Inside the arm's base joint, a hollow shaft carries the output's rotation back to an encoder and keeps the cables off the motor's spinning sleeve. Heights are from the arm foot's face where the reducer sits.

The foot has a 25 bore going down 17 from that face. The motor's sleeve, 29 bore, turns at up to 2,400 rpm and ends at 170. A plastic bush of 25.1 bore steadies the shaft from 170.5 to 176. The encoder's ring, 24 bore H7 and 4 thick, belongs at 177 to 181 and must be removable, after which the shaft draws out downwards with the foot. Two supply wires, a bus lead and a 6 mm hose pass through, all within 15 diameter. One per arm, 300 a year.

The shaft only has to turn an encoder ring, so it can be thin; what counts is that its diameters run true to each other. I turn it from 304 tube, which needs no coating inside where cables rub.

It is 198 long with a 22 bore, roomy for a bundle of 15. The middle is 26, which leaves 1.5 all round inside the motor's sleeve. The lower 17 are turned to 24.96 and glued into the foot, with the step resting on the foot's face.

At the top the 26 ends at 170, half a millimetre before the bush, and 24.96 runs on through it. The last 4 are 24.04 for a press fit, and the small step below them sets the ring's height. No diameter above the middle is larger than 26, so once the ring is pulled off, the shaft slides out through the sleeve. The bore's ends are chamfered for the cables.

The model, in CadQuery:

```python
"""Base output shaft. z = 0 is the reducer's seat in the joint's housing, 32 above the arm foot's face; +z is up."""

import cadquery as cq

SHIELD_T = 6
SENSE_T = 3
RING_T = 4
READER_T = 6

# reducer
depth, out = 44, 32
# motor
stack, overhang = 30, 6.5
# rear
lip, post, tube, tube_bore = 12, 30, 26, 22
# output flange
disc = 17

stack_z = depth + overhang + 3.5
stack_end = stack_z + stack
cup_end = stack_end + overhang + 1.5 + lip
sense_z = cup_end + SHIELD_T + post
tube_end = sense_z + SENSE_T + READER_T
back = -out - disc

bore, r, seat, ring = tube_bore / 2, tube / 2, (tube - 1) / 2 - 0.02, (tube - 2) / 2 + 0.02
front, rear, shoulder = -out, sense_z - 2, tube_end - RING_T

# (radius, height), with the end chamfers drawn in
profile = [
    (bore, back + 0.6), (bore + 0.6, back),
    (seat - 0.3, back), (seat, back + 0.3),
    (seat, front), (r, front),
    (r, rear), (seat, rear),
    (seat, shoulder), (ring, shoulder),
    (ring, tube_end - 0.3), (ring - 0.3, tube_end),
    (bore + 0.5, tube_end), (bore, tube_end - 0.5),
]

result = cq.Workplane("XZ").polyline(profile).close().revolve(360, (0, 0, 0), (0, 1, 0))
```
